A feed gearmotor of 37 kg hangs beside a conveyor bed. I need the arm that carries its mounting plate out from the bed's beam.

Datum: the beam's side face and its axis. The beam is 60 mm high. The mounting plate, 12 mm thick, starts 468 mm out; the gearbox beyond it is 130 mm wide. The gearbox drives a 30 mm shaft that runs parallel to the arm, 95 mm below the beam's axis, so the arm must stay stiff. Peak reaction torque is 300 Nm.

Above, a moving crossbar sweeps past 67 mm over the axis. Below, a bearing flange reaches up to 41 mm under it.

One per machine, 20 a year.

The arm sees bending from the motor and twist from its torque, which suits a closed section. A 60 x 60 x 6 square tube in S235 matches the beam's height. It is sawn square to 468 mm and welded at both ends.

The motor's centre is 545 mm out. Bending is 363 N x 0.545 m = 198 Nm; on 18,700 mm³ that gives 11 MPa. Torsion is 300 Nm / (2 x 54² x 6 mm³) = 9 MPa. Sag at the motor is 363 x 545³ / (3 x 210,000 x 561,000) = 0.17 mm, small for a gearbox that sits on the shaft it drives.

With 30 mm above and below the axis, the tube clears the crossbar by 37 mm and the bearing flange by 11 mm. A taller section would use up that lower gap.

The part in build123d (millimetres):

```python
"""Outrigger."""

from build123d import *

LANES = (-190, 260, 710)
MIDDLE = LANES[1]
PLATE = 12
RUNWAY = (60, 60, 6)
RUNWAY_X = (MIDDLE - 250, MIDDLE + 250)
FEED_GEAR_X = -500


def hollow(width, height, wall):
    """Cold-formed hollow section, EN 10219."""
    with BuildSketch() as sketch:
        RectangleRounded(width, height, 2 * wall)
        RectangleRounded(width - 2 * wall, height - 2 * wall, wall, mode=Mode.SUBTRACT)
    return sketch.sketch


section = RUNWAY
length = RUNWAY_X[0] - RUNWAY[0] / 2 - FEED_GEAR_X - PLATE

with BuildPart() as piece:
    extrude(hollow(*section), length)

result = piece.part
```
